Please close off the idle end of the cutter's rotor. Its bearing sits in a housing welded into the head's left cheek, which is 6 mm steel, and the housing's mouth is open to the outside.

Datums are the rotor's axis and the cheek's outer face. The mouth's rim is 64 mm across outside and 52 mm inside, flush with that face, and the cheek is flat around it. A nitrile gasket, 2 mm thick when tightened, lies between. The shaft's end turns just inside: depending on how the welded cheeks come out, it stands anywhere from 5 mm below the face to 1 mm proud of it. It must never touch. The cover and its fasteners may stand out 20 mm at most, because the robot drives in narrow culverts.

It works in sewage under up to 3 m of water and comes off when the bearing is serviced. 20 a year.

With the gasket squeezed to 2 mm, a flat disc already clears the shaft's end by 1 mm in the worst case. So there is no need for a dished or turned cover, and a laser-cut blank of 304 is enough.

Three metres of water press with 0.3 bar. Over the 65 mm opening in the gasket that makes under 5 MPa in a 3 mm disc. The thickness serves to keep the rim flat between the screws, so the gasket is pressed evenly.

Four M6 screws sit on a 94 mm circle and go into threads in the cheek. That puts them 15 mm outside the housing's rim, clear of its weld. The disc is 112 mm across, which leaves 9 mm from each screw's centre to the edge. With low button heads, everything stands out about 8 mm. It has no centre hole, so the only joint to seal is the gasket.

The part in CadQuery (millimetres):

```python
"""Bearing cap.

The origin is on the rotor's axis; z = 0 is the face on the gasket, 2 mm outside the cheek's outer face, and z points out of the head.
"""

import cadquery as cq

CLEAR = {3: 3.4, 4: 4.5, 5: 5.5, 6: 6.6, 8: 9, 10: 11, 12: 13.5}
BEARING_CAP_T = 3
CAP_BOLT_R = 47

t = BEARING_CAP_T

result = (
    cq.Workplane("XY")
    .circle(CAP_BOLT_R + 9)
    .polarArray(CAP_BOLT_R, 45, 360, 4)
    .circle(CLEAR[6] / 2)
    .extrude(t)
)
```
